Design the skin round an indoor robot vehicle's lower body, 872 × 740 mm in plan with R100 corners, from 63 to 450 mm above the floor; x runs rearward from the centre. It leaves open the rear between y = ±215.5, a door in each side (536 wide at z = 93, tapering to 384 from z = 207 to 340, with 1 mm of gap at the sides and top and none at the foot), and a scanner's view in front, 280 × 24 at z = 290. At z = 78 pairs of M5 bumper screws, 24 apart, pass at y = ±242 on both ends and x = ±45 and ±268.5 on both sides, and sleeved leads need 8 mm holes at y = 172 in front and x = 0 on the sides; M4 screws hold the rear at y = ±224, z = 260 and 410, M3 screws of an acrylic window pass the front at y = ±160, z = 250 and 380, hands touch the edges, and 60 a year justify no press tool.

One strip of 1.5 mm DC01 goes all the way round, from one side of the rear opening to the other. It is about 2.6 m long when flat. Separate panels would need joints at the corners, and a drawn shell would need a press tool.

Everything is laser cut in the flat, then the four corners are rolled to R100. Below each door a sill 30 high remains, from 63 to 93. It ties the strip's lower edge together, and the bumper's screws clamp it.

The bumper holes are 6.6 for M5, which takes up error from rolling. The M4 holes at the rear lie beyond the same corners, so they are 5.6 and leave 0.8 all round, as the bumper's do; the usual 4.5 would leave only 0.25. Button heads, 7.6 across, still cover them. The window's holes are 4 for M3, so that the acrylic can grow with heat. The edges of the outline and the doors are broken 0.3 on both faces, because hands meet them. That is done on the flat blank, where both sides are easy to reach.

The model, in CadQuery:

```python
"""Body cover."""

import cadquery as cq

CLEARANCE = {3: 3.4, 4: 4.5, 5: 5.5, 6: 6.6, 8: 9, 10: 11}  # ISO 273, medium
BREAK = 0.3  # edge break where a hand meets a cut edge
BODY_L, BODY_W, BODY_R = 872, 740, 100
COVER_T, SEAM = 1.5, 1
SKIRT_Z = 63
BUMPER_Z = 93
SEAM_Z = 451
DECK_Z = 495
DOOR_FOOT, DOOR_HEAD, DOOR_KNEE_Z, DOOR_TOP_Z = 536, 384, 207, 340
WINDOW_SCREWS, WINDOW_HOLE = [(y, z) for y in (-160, 160) for z in (250, 380)], 4  # the holes let the acrylic grow
SIGHT_W, SIGHT_H, SIGHT_Z = 280, 24, 290  # the navigation scanner looks out through this slot behind the dark panel
SLEEVE_WAY = 8
LEAD_Y = 172
HATCH_W, HATCH_SCREW, HATCH_SCREW_Z = 430, 9, (260, 410, 458)  # rear panel; the top pair of screws also holds the deck's rim
COVER_HOLE = 5.6  # for the M4 screws at the rear; it takes up error from rolling
HANGER_SCREWS = 24
END_HANGER_Y = 242
SIDE_HANGER_X = [s * x for x in (45, (DOOR_FOOT + SEAM) / 2) for s in (-1, 1)]  # the outer ones hold the ends of a side rail and an end rail
RAIL_SCREW_Z = (SKIRT_Z + BUMPER_Z) / 2


def drilled(plane, points, d, reach, both=False):
    """Round cutters of diameter d, from the middle of the body out through its walls."""
    return cq.Workplane(plane).pushPoints(points).circle(d / 2).extrude(reach, both=both)


def plan(out=0):
    """The body's outline seen from above, grown by out, over the height of the cover."""
    return (
        cq.Workplane("XY", origin=(0, 0, SKIRT_Z))
        .rect(BODY_L + 2 * out, BODY_W + 2 * out)
        .extrude(SEAM_Z - SEAM - SKIRT_Z)
        .edges("|Z")
        .fillet(BODY_R + out)
    )


def rail_holes(hangers):
    """The places of the bumper's screws along a wall."""
    return [(at + s * HANGER_SCREWS / 2, RAIL_SCREW_Z) for at in hangers for s in (-1, 1)]


def cut_edges(sheet):
    """The edges of a cover where its cut faces meet its two skins."""
    cuts = sheet.faces().filter(lambda f: 2 * f.Area() < 1.01 * COVER_T * sum(e.Length() for e in f.Edges()))
    return cuts.edges().filter(lambda e: abs(e.Length() - COVER_T) > 0.01)


def door_outline(out=0):
    """In the plane of the side: x along the chassis, y up."""
    foot, head, top = DOOR_FOOT / 2 + out, DOOR_HEAD / 2 + out, DOOR_TOP_Z + out
    return (
        cq.Workplane("XZ")
        .polyline([(foot, BUMPER_Z), (head, DOOR_KNEE_Z), (head, top), (-head, top), (-head, DOOR_KNEE_Z), (-foot, BUMPER_Z)])
        .close()
    )


def sight_slot():
    """In the plane of the front: x across the chassis, y up."""
    return cq.Workplane("YZ").pushPoints([(0, SIGHT_Z)]).slot2D(SIGHT_W, SIGHT_H)


def rear_opening():
    return (
        cq.Workplane("XY", origin=(BODY_L / 2, 0, 0))
        .box(BODY_R, HATCH_W + SEAM, DECK_Z, centered=(True, True, False))
    )


COVER_SCREWS = [(s * (HATCH_W / 2 + HATCH_SCREW), z) for s in (-1, 1) for z in HATCH_SCREW_Z[:-1]]


def make_body_cover():
    cover = (
        plan()
        .cut(plan(-COVER_T))
        .cut(rear_opening())
        .cut(door_outline(SEAM).extrude(BODY_W, both=True))
    )
    cover = cut_edges(cover).chamfer(BREAK)
    return (
        cover.cut(sight_slot().extrude(-BODY_L))
        .cut(drilled("YZ", rail_holes((-END_HANGER_Y, END_HANGER_Y)), CLEARANCE[6], BODY_L, both=True))
        .cut(drilled("XZ", rail_holes(SIDE_HANGER_X), CLEARANCE[6], BODY_W, both=True))
        .cut(drilled("YZ", WINDOW_SCREWS, WINDOW_HOLE, -BODY_L))
        .cut(drilled("YZ", COVER_SCREWS, COVER_HOLE, BODY_L))
        .cut(drilled("YZ", [(LEAD_Y, RAIL_SCREW_Z)], SLEEVE_WAY, -BODY_L))
        .cut(drilled("XZ", [(0, RAIL_SCREW_Z)], SLEEVE_WAY, BODY_W, both=True))
    )


result = make_body_cover()
```
